We want a connector between an air tool's aluminium handle and its hose plug. Measure from the flat end of the handle.

Into the handle: a mouth 17 mm wide and 3 mm deep, whose first 1 mm is a cone that opens to 18.2 mm at the flat end to ease an O-ring in, then an M16 x 1.5 thread to 18 mm; the hole ends at 20.5 mm. Two 4.5 mm holes lead on from there, and the connector should not throttle them. The joint has to hold 6 bar.

Outward: the plug has an R1/4 thread 9 mm long and is fitted with pipe sealant. Plugs are changed now and then, with a spanner, and the hose tugs at them all day. Up to 25 mm beyond the handle is free, within a 24 mm circle.

The connector is exposed to rain and knocks. 4,000 a year are needed.

Changing plugs would wear a thread cut straight into aluminium, so a steel piece takes that wear. I turn it from 19 mm hexagon bar in 11SMnPb30, which cuts cleanly, and chrome it against rain. The bar's own flats take the spanner that holds it while the plug is turned.

The hexagon is 16.5 mm long. That holds a G1/4 thread 12.5 mm deep, with the drill going on to 15 mm so that the tap can run out. About 2.9 mm of wall remains at the flats.

An M16 x 1.5 stud, 16 mm long, goes into the handle. Threadlocker on its thread keeps the hose's tugs from working it loose. Its first 3 mm are relieved to 13.9 mm, where a 13.5 x 2 O-ring seals against the 17 mm mouth. The 8 mm bore has 50 mm2, against 32 mm2 for the two holes behind it.

The model, in CadQuery:

```python
"""Inlet bushing."""

import math

import cadquery as cq

PITCH = 1.5
BUSHING_HEX = 19
BUSHING_L = 16.5
INLET_THREAD, INLET_THREAD_L, BUSHING_BORE = 16, 16, 8  # M16 x 1.5
PIPE_D = 13.157
PIPE_TAPPED = 12.5
PIPE_DRILL = 11.8
PIPE_DEPTH = 15


def turned(profile):
    """A round body about z from its outside (diameter, z), closed on the axis at both ends."""
    points = [(0, profile[0][1]), *((d / 2, z) for d, z in profile), (0, profile[-1][1])]
    return cq.Workplane("XZ").polyline(points).close().revolve(360, (0, 0, 0), (0, 1, 0))


def hexagon_bevel(flats, face, way):
    """The 30 degree cone that takes the corners off a hexagon, from its face inward."""
    return [(flats * 0.97, face), (flats * 1.16, face + way * flats * 0.055)]


def hexagon(flats, length):
    """A hexagon bar up from z = 0, bevelled at its top."""
    corners = flats / math.cos(math.radians(30))
    bevel = turned([(2 * flats, 0)] + hexagon_bevel(flats, length, -1)[::-1])
    return cq.Workplane("XY").polygon(6, corners).extrude(length).intersect(bevel)


def stud(d, pitch, length):
    """A thread under a head at z = 0: its relief, its length and its lead-in."""
    root, relief = d - 1.4 * pitch, 2 * pitch
    return [(root, 0), (root, relief), (d, relief), (d, length - 0.7 * pitch), (root, length)]


bar = hexagon(BUSHING_HEX, BUSHING_L)
bushing = (
    bar.union(turned([(d, -z) for d, z in stud(INLET_THREAD, PITCH, INLET_THREAD_L)]))
    .faces(">Z")
    .workplane(origin=(0, 0, BUSHING_L))
    .hole(BUSHING_BORE)
    .faces(">Z")
    .workplane(origin=(0, 0, BUSHING_L))
    .cboreHole(PIPE_DRILL, PIPE_D, PIPE_TAPPED, PIPE_DEPTH)
)

result = bushing
```
